The lower blade of hedge shears slides its inner face on the upper blade's; its shank carries a handle. Datum: pivot axis and inner face.

- Turns on an 8 mm plain shoulder; reaches at least 200 mm. Round the shoulder a 16 mm washer, sprung with about 800 N, bears on the outer face, 6.2 mm from the inner face.
- Handle axis: in plan 10.5° off the blade's line, passing 14.5 mm from the pivot on the edge side. From 30 mm back, 1.45 mm beyond the inner face, it climbs 12° away.
- Handle socket: slot 17.3 × 3.8 mm, 20.3 mm wide over its first 2.5 mm, starting 80 mm back; 113.5 mm long, then open into the handle's hollow tube; 5 mm cross pin 107.5 mm in.
- An elastomer stop clips to the shank's inner edge 60 mm back, with a round key (radius 5 mm, 3 mm deep) and 4.4 mm barbs 9.5 mm in.
- Stops the other blade's straight back, 20 mm from the pivot, at 90° open.
- Hand loads 166 mm beyond the socket's start: 200 N in plane, 100 N across.
- Holds 10 mm green stems.
- Hardened whole, once.
- 50,000 a year.

Edge, shank and tang have to share one hardness, so I make them from one 3.5 mm C45 sheet: blanked, pressed, hardened to about 53 HRC, then ground to 3.2 mm on the inner face.

The 17 mm tang governs strength. At its shoulder, 200 N in plane gives 197 MPa, and 100 N across gives 100 × 166 × 6 / (17 × 3.5²) = 478 MPa. Hardened steel springs back from both.

The handle lies beyond the inner face, so a 35° joggle behind the pivot carries the shank across. A square shoulder left in the joggle's foot stops the other blade's back at 90°.

The blade is 241 mm long. A tapering rib, 3 mm high at the pivot, stiffens it, and a 1.2 mm bow toward the other blade keeps the crossing point in contact. The bevel is 30°, on the outer face only. A notch 3 mm deep, 45 mm out, holds thick stems. The pivot hole is 8.2 mm, for 0.2 mm of play.

The model, in CadQuery:

```python
"""Lower blade: origin on the pivot axis, +y to the tip, z = 0 on the ground inner face, outer face up; the handle lies below."""

from math import acos, cos, degrees, pi, radians, sin, sqrt, tan
import cadquery as cq

SHEET = 3.5
FACE_STOCK = 0.3  # ground off the inner face
MID = SHEET / 2 - FACE_STOCK
BLADE_L, TIP_R = 241, 1.5
EDGE_X, EDGE_Y, EDGE_R = 17.5, 40, 1250  # the convex edge: its widest place and its radius
BEVEL, BEVEL_FROM, LAND = 30, 15, 0.1
BOW = 1.2  # the set: from EDGE_Y on each blade curves toward the other, by so much at its tip
BOW_R = (BLADE_L - EDGE_Y) ** 2 / (2 * BOW)
BEVEL_R = 1 / (1 / EDGE_R + 1 / (BOW_R * tan(radians(BEVEL))))  # keeps the land even along the bowed edge
NOTCH_Y, NOTCH_R, NOTCH_DEPTH, NOTCH_BEVEL = 45, 7, 3, 35  # for thick stems, in the lower blade's edge
NOTCH_X = EDGE_X + NOTCH_R - NOTCH_DEPTH
BACK_X = 20
BACK = [(-3, BLADE_L, TIP_R), (-17, 184, 200), (-BACK_X, 60, 800), (-BACK_X, -20, 14)]  # x, y, corner radius
RIB = [(-1.5, 0, 24), (-8.5, 171, 8)]  # each end: x, y, width of the hollow
RIB_H, RIB_SLOPE = 3, 42  # the crest is flattened at RIB_H, and seats the pivot's washer
ROOT_R = 1.5 * SHEET  # inside radius at the foot of rib and bead, the least that the blade steel takes
PIVOT_HOLE = 8.2  # round in the lower blade
SPLAY, CRANK = 10.5, 12
HANDLE_U, CRANK_S, BEND_R = 14.5, 30, 7
JOGGLE_AT, JOGGLE_SKEW, JOGGLE_SLOPE = 31, 35, 35  # takes the tang past the inner face, level with the other blade's
GROUND = (JOGGLE_SKEW, JOGGLE_AT - 2.5)  # end of the ground face: skew, distance
HIP = (22, 24, 60)  # u, s and corner radius of the outer edge
WAIST_R = 20
LUG_X = 6.5  # the inner edge that carries the bumper
THROAT = [(0, -29, 20), (LUG_X, -43, 15), (LUG_X, -74, 4)]  # x, y, corner radius
KEY_R, KEY_DEPTH, KEY_BLEND = 5, 3, 1  # a notch in that edge keys the bumper
KEY_X = LUG_X + KEY_DEPTH - KEY_R
BEAD = [(-1.5, -15, 9), (-5, -42, 8)]  # each end, seen from the inner face: across, along, width of the hollow
SHOULDER_S, SHOULDER_W, SHOULDER_R = 80, 27, 1.5
TANG_W, TANG_L, TANG_R = 17, 116, 5
BARB_HOLE = 4.5
FORM_MARGIN, FORM_H = 4, 60  # room round the outline in which the sheet is formed
COLLAR_WALL = 2.5
RIM_T = 1.5
SLEEVE_PITCH = 18
SLEEVE_BAYS = 6
PIN_D = 5
PIN_AT = (SLEEVE_BAYS - 0.25) * SLEEVE_PITCH  # from the mouth of the handle's tube, which lies COLLAR_WALL + RIM_T inside the socket's start
COLLAR_Z = (SHOULDER_S - CRANK_S) / cos(radians(CRANK)) + SHEET / 2 * tan(radians(CRANK))  # against the tang's shoulder
TUBE_Z = COLLAR_Z + COLLAR_WALL + RIM_T
BUMPER_Y = -60
BARB_X = 16


def splayed(u, s):
    """The x and y of a place on the shank."""
    a = radians(SPLAY)
    return u * cos(a) + s * sin(a), u * sin(a) - s * cos(a)


def edge_at(y, radius=EDGE_R):
    return EDGE_X - radius + sqrt(radius**2 - (y - EDGE_Y) ** 2), y


def bow_at(y):
    return max(y - EDGE_Y, 0) ** 2 / (2 * BOW_R)


def shank_frame():
    """The middle of the cranked sheet, where the handle's axis leaves the bend."""
    splay = cq.Location((*splayed(HANDLE_U, CRANK_S), -MID), (0, 0, 1), SPLAY)
    return splay * cq.Location((0, 0, 0), (1, 0, 0), CRANK)


def bumper_plane():
    """The striking face lies on the tool's centre plane when the blades are shut."""
    shank = cq.Plane(shank_frame())
    o, n = shank.origin, shank.zDir
    z = o.z + (n.x * o.x + n.y * (o.y - BUMPER_Y)) / n.z
    return cq.Plane(origin=(0, BUMPER_Y, z), xDir=cq.Vector(0, 1, 0).cross(n), normal=n)


def lies_in(shape, plane):
    return all(abs(plane.toLocalCoords(v.Center()).z) < 1e-4 for v in shape.Vertices())


def meeting(one, other):
    """Picks the edges in which the surfaces of two bodies meet."""
    skins = [cq.Compound.makeCompound(body.Faces()) for body in (one, other)]

    def picks(edge):
        middle = cq.Vertex.makeVertex(*edge.positionAt(0.5).toTuple())
        return all(skin.distance(middle) < 0.01 for skin in skins)

    return picks


def above(plane):
    """All that lies above a plane."""
    return cq.Workplane(plane).box(4 * BLADE_L, 4 * BLADE_L, 4 * BLADE_L, centered=(True, True, False))


def upright(plan):
    """The plan, extruded by FORM_H up and down."""
    return cq.Workplane(obj=plan.translate(cq.Vector(0, 0, -FORM_H))).extrude(2 * FORM_H)


def outline():
    """The plan that both blades share."""
    # the blanked edges of the shank stand square to the sheet; drawn upright
    half = [(SHOULDER_W / 2, SHOULDER_S, SHOULDER_R), (TANG_W / 2, SHOULDER_S, SHOULDER_R), (TANG_W / 2, SHOULDER_S + TANG_L, TANG_R)]
    shank = [(HANDLE_U - u, s, r) for u, s, r in half] + [(HANDLE_U + u, s, r) for u, s, r in half[::-1]] + [HIP]
    corners = [(*edge_at(BLADE_L), TIP_R), *BACK, *THROAT, *[(*splayed(u, s), r) for u, s, r in shank], (*edge_at(0), WAIST_R)]
    points = [cq.Vector(x, y, 0) for x, y, _ in corners]
    edges = [cq.Edge.makeLine(p, q) for p, q in zip(points, points[1:])]
    edges.append(cq.Edge.makeThreePointArc(points[-1], cq.Vector(*edge_at(BLADE_L / 2), 0), points[0]))
    plan = cq.Face.makeFromWires(cq.Wire.assembleEdges(edges))

    def nearest(point):
        return min(plan.Vertices(), key=lambda v: (v.Center() - point).Length)

    for point, (_, _, r) in zip(points, corners):
        plan = plan.fillet2D(r, [nearest(point)])
    key = cq.Wire.makeCircle(KEY_R, cq.Vector(KEY_X, BUMPER_Y, 0), cq.Vector(0, 0, 1))
    plan = plan.cut(cq.Face.makeFromWires(key)).Faces()[0]
    mouth = sqrt(KEY_R**2 - (LUG_X - KEY_X) ** 2)  # half the notch's width at the edge
    return plan.fillet2D(KEY_BLEND, [nearest(cq.Vector(LUG_X, BUMPER_Y + y, 0)) for y in (-mouth, mouth)])


def swage(ends, level, fall=0):
    """A tapered round rib on the XY plane, offset by level from its hollow side; its far end lies lower by fall."""
    radii = [w / 2 / sin(radians(RIB_SLOPE)) for _, _, w in ends]
    a, b = [cq.Vector(x, y, -r * cos(radians(RIB_SLOPE)) - z) for (x, y, _), r, z in zip(ends, radii, (0, fall))]
    length, (ra, rb) = (b - a).Length, [r + level for r in radii]
    flank = acos((ra - rb) / length)
    rib = (
        cq.Workplane(cq.Plane(origin=a, xDir=b - a, normal=cq.Vector(0, 0, 1).cross(b - a)))
        .moveTo(-ra, 0)
        .threePointArc(
            (ra * cos((pi + flank) / 2), ra * sin((pi + flank) / 2)),
            (ra * cos(flank), ra * sin(flank)),
        )
        .lineTo(length + rb * cos(flank), rb * sin(flank))
        .threePointArc((length + rb * cos(flank / 2), rb * sin(flank / 2)), (length + rb, 0))
        .close()
        .revolve(360, (0, 0, 0), (1, 0, 0))
    )
    return rib.cut(above(cq.Plane(origin=(0, 0, RIB_H + level)))).val()


def under_bow(z):
    """All that lies under the level z of a blade: flat round the pivot, bowed toward the tip."""
    end = BLADE_L + 2 * FORM_MARGIN
    return (
        cq.Workplane("YZ", origin=(-BLADE_L, 0, 0))
        .moveTo(-end, z)
        .lineTo(EDGE_Y, z)
        .tangentArcPoint((end, z - bow_at(end)), relative=False)
        .lineTo(end, -FORM_H)
        .lineTo(-end, -FORM_H)
        .close()
        .extrude(2 * BLADE_L)
    )


def sheet_planes(off):
    """The sheet from bend to bend, by off from its middle: blade, joggle and shank."""
    flat = cq.Location((0, 0, MID))
    joggle = cq.Location((0, 0, 0), (0, 0, 1), JOGGLE_SKEW) * cq.Location((0, -JOGGLE_AT, MID), (1, 0, 0), JOGGLE_SLOPE)
    return [cq.Plane(place * cq.Location((0, 0, off))) for place in (flat, joggle, shank_frame())]


def under_sheet(level):
    """All that lies under the pressed sheet's inner face (level 0) or outer face (level SHEET)."""
    off = level - SHEET / 2
    flat, joggle, shank = sheet_planes(off)
    plan = cq.Face.makeFromWires(outline().outerWire().offset2D(FORM_MARGIN)[0])
    crank = upright(plan).intersect(above(joggle)).intersect(above(shank))
    form = upright(plan).intersect(under_bow(MID + off)).cut(crank)
    for a, b, grow in ((flat, joggle, off), (joggle, shank, -off)):
        form = form.edges().filter(lambda e: lies_in(e, a) and lies_in(e, b)).fillet(BEND_R + grow)
    # the rib stands on the outer face, the shank's bead on the inner face
    rib = swage(RIB, level, bow_at(RIB[1][1])).moved(cq.Location((0, 0, -FACE_STOCK)))
    foot = meeting(form.val(), rib)
    form = form.union(cq.Workplane(obj=rib)).edges().filter(foot).fillet(ROOT_R + SHEET - level)
    bead = swage(BEAD, SHEET - level).moved(shank_frame() * cq.Location((0, 0, SHEET / 2), (0, 1, 0), 180))
    foot = meeting(form.val(), bead)
    return form.cut(cq.Workplane(obj=bead)).edges().filter(foot).fillet(ROOT_R + level)


skew, back = GROUND
wheel = (
    cq.Workplane("XY")
    .box(2 * BLADE_L, 2 * BLADE_L, SHEET, centered=(True, False, False))
    .translate((0, -back, -SHEET))
    .rotate((0, 0, 0), (0, 0, 1), skew)
)
# the opening stop: a square shoulder in the foot of the joggle, which the upper blade's back meets flat
stop = cq.Workplane("XY", origin=(BACK_X, -BACK_X, -SHEET)).box(BACK_X, BACK_X, SHEET, centered=False)
wheel = wheel.union(stop).intersect(under_bow(0))

steel = under_sheet(SHEET).cut(under_sheet(0)).intersect(upright(outline()))
steel = steel.cut(cq.Workplane("XY").circle(PIVOT_HOLE / 2).extrude(FORM_H))

# holes for the bumper's barbs and for the pin
steel = steel.cut(cq.Workplane(bumper_plane()).pushPoints([(BARB_X, 0)]).cylinder(2 * SHEET, BARB_HOLE / 2))
steel = steel.cut(
    cq.Workplane(cq.Plane(shank_frame())).pushPoints([(0, -TUBE_Z - PIN_AT)]).cylinder(2 * SHEET, PIN_D / 2)
)

# the inner face is ground along the bow, and as far back as the bend
steel = steel.cut(wheel)

# the bevel follows the edge
centre, heel = cq.Vector(EDGE_X - BEVEL_R, EDGE_Y, LAND), cq.Vector(*edge_at(BEVEL_FROM, BEVEL_R), LAND)
run = SHEET / tan(radians(BEVEL))
bevel = (
    cq.Workplane(cq.Plane(origin=heel, xDir=heel - centre, normal=(heel - centre).cross(cq.Vector(0, 0, 1))))
    .moveTo(run, -SHEET)
    .lineTo(run, SHEET)
    .lineTo(-run, SHEET)
    .close()
    .revolve(degrees(BLADE_L / BEVEL_R), (-BEVEL_R, 0, 0), (-BEVEL_R, 1, 0))
)
steel = steel.cut(bevel)

notch = cq.Workplane("XY", origin=(NOTCH_X, NOTCH_Y, LAND)).cylinder(SHEET, NOTCH_R)
notch_bevel = cq.Solid.makeCone(
    NOTCH_R, NOTCH_R + SHEET / tan(radians(NOTCH_BEVEL)), SHEET, cq.Vector(NOTCH_X, NOTCH_Y, LAND)
)
steel = steel.cut(notch).cut(cq.Workplane(obj=notch_bevel))

result = steel
```
